- Mounts a magnetic code disc on the end of a small hollow shaft, so that a sensor can read a camera's tilt angle.
- Shaft end: 6.95 mm across, beyond a shoulder of 7.8 mm (the datum). The shoulder's edge is broken by 0.2 mm, so its flat face ends at 7.4 mm. It continues 8.3 mm past the shoulder.
- Code disc: 11.5 mm bore, 30 mm outside, 2 mm thick. Its back must lie 3 mm from the datum.
- The sensor's face is then 0.4 mm above the disc, from 7.6 mm off the axis outward, and nothing may rise into that gap.
- The disc must run true; the torque is negligible.
- Assembly: the shaft first goes through a bearing of 8 mm bore, so this part is added afterwards.
- Quantity: 10 a year.

Since the shaft has to pass an 8 mm bearing first, the disc's seat cannot be part of it. A small turned ring bridges from 6.95 to 11.5 mm.

It has a 7 mm bore and a flange 3 mm thick, which puts the disc at its height when the hub rests on the shaft's shoulder. The bore's edge is broken by only 0.1 mm there, which leaves a ring 0.1 mm wide to rest on. The flange is 16 mm across and gives the disc a flat ring to bear on. The spigot is 11.45 mm across and 2 mm long, so it ends level with the disc, and centres it over 1.7 mm, up to the 0.3 mm lead-in.

Both joints have 0.05 mm of play for adhesive, which is enough where there is no torque to carry. Bore and disc seat are cut in one chucking, so they run true to each other. The play in the two joints can still put the disc 0.05 mm off the shaft's axis, so turn the shaft and centre the disc's rim under a dial gauge before the adhesive sets. I use 6061-T6, which does not disturb the disc's field, and leave it plain.

CAD program (build123d, mm):

```python
"""Disc hub. The disc's back lies at z = 0, and the shaft's shoulder (the datum) at z = -3."""

from build123d import *

EDGE = 0.3  # edge break and lead-in
BOND = 0.05
CODE_DISC = (11.5, 30, 2)
DISC_HUB = (7, 16, 3)


def lands(start, *steps, bore=False, lead=(EDGE, EDGE)):
    """(r, z) along a stepped round face, from z = start through (diameter, z) steps. Outer corners are broken; lead is the chamfer at each end."""
    way = -1 if bore else 1
    points = [(steps[0][0] / 2 - way * lead[0], start), (steps[0][0] / 2, start + lead[0])] if lead[0] else [(steps[0][0] / 2, start)]
    for (d, z), (following, _) in zip(steps, steps[1:]):
        a, b, c = d / 2, following / 2, min(EDGE, round(abs(d - following) / 5, 1))
        if abs(a - b) < EDGE:
            points += [(a, z), (b, z + EDGE)] if way * (a - b) > 0 else [(a, z - EDGE), (b, z)]
        else:
            points += [(a, z - c), (a - way * c, z), (b, z)] if way * (a - b) > 0 else [(a, z), (b - way * c, z), (b, z + c)]
    d, z = steps[-1]
    return points + ([(d / 2, z - lead[1]), (d / 2 - way * lead[1], z)] if lead[1] else [(d / 2, z)])


def half_section(outside, inside=None):
    """The sketch to revolve about Z: between an outer and an inner row of (r, z)."""
    inside = inside or [(0, outside[0][1]), (0, outside[-1][1])]
    with BuildSketch(Plane.XZ) as section:
        Polygon(*outside, *reversed(inside), align=None)
    return section.sketch


DISC_HUB_OUTSIDE = lands(-DISC_HUB[2], (DISC_HUB[1], 0), (CODE_DISC[0] - BOND, CODE_DISC[2]))
DISC_HUB_INSIDE = lands(-DISC_HUB[2], (DISC_HUB[0], CODE_DISC[2]), bore=True, lead=(0.1, 0))

with BuildPart() as hub:
    revolve(half_section(DISC_HUB_OUTSIDE, DISC_HUB_INSIDE), Axis.Z)

result = hub.part
```
